- Sets a chair's reclined back upright once the sitter gets up, so that the chair can fold. This one is for the right side; 5,000 a year.
- It sits round a tapering zinc nose, 15 mm at its thickest, in a 25.5 mm square room 16 mm long.
- The inner end bears on the hub, which turns with the back. The outer end bears on a fixed wall of a 32 mm box.
- Seen from outside the chair, leaning back turns the inner end 15° clockwise.
- The assembler winds it up 40° when fitting.
- At least 0.3 N·m is needed with the back upright.
- Damp, outdoor use.

Turning the inner end clockwise must tighten the coil, so it is wound right-handed. Stainless spring wire, 301 grade, needs no coating in the damp.

The room fixes the coil. Wound up, with the back upright, a 19 mm mean diameter in 2 mm wire gives a 17 mm bore, 1 mm clear of the nose all round, which leaves space for the coil to shrink as it winds. The outside is 21 mm, and 21.4 mm before winding, inside the 25.5 mm room. Just over five turns at 2.6 mm pitch make it 15.4 mm long, and the gaps between turns keep them from rubbing.

Its rate is 190,000 × 2⁴ / (64 × 19 × 5.14) = 486 N·mm per radian. At 40° that is 0.34 N·m; at 55°, fully reclined, 0.47 N·m and about 600 MPa in the wire.

Both ends run out as straight legs, 11 mm to the hub and 17 mm to the box wall.

The program draws the spring free, as it is made. With the back upright and its legs on the hub and the box wall, it has 1,850° between its ends. Made to that shape it would have no wind-up, and would give nothing upright against the 0.3 N·m needed. So the free coil has 40° less, 1,810°, at 19.4 mm mean diameter and 2.66 mm pitch. Winding it up 40° brings it to the 19 mm and 2.6 mm above, and the rate stays the same.

The part in CadQuery (millimetres):

```python
"""Right spring, drawn free, as made. Its z points out of the chair, from the hub's end."""

import cadquery as cq

WIRE, COIL_R, COIL_PITCH, COIL_TURN = 2, 9.71, 2.66, 1810  # a torsion spring sets the back upright; fitting winds it up 40 degrees, to 1850
SPRING_LEGS = (11, 17)
COIL_H = COIL_PITCH * COIL_TURN / 360

coil = cq.Workplane(obj=cq.Wire.makeHelix(COIL_PITCH, COIL_H, COIL_R))
spring = (
    cq.Workplane("ZX", origin=(COIL_R, 0, 0))
    .circle(WIRE / 2)
    .sweep(coil, isFrenet=True)
)
ends = spring.faces("%PLANE").sort(lambda f: f.Center().z).vals()
for end, leg in zip(ends, SPRING_LEGS):
    spring = spring.union(
        cq.Workplane(obj=cq.Solid.extrudeLinear(end, end.normalAt() * leg))
    )

result = spring
```
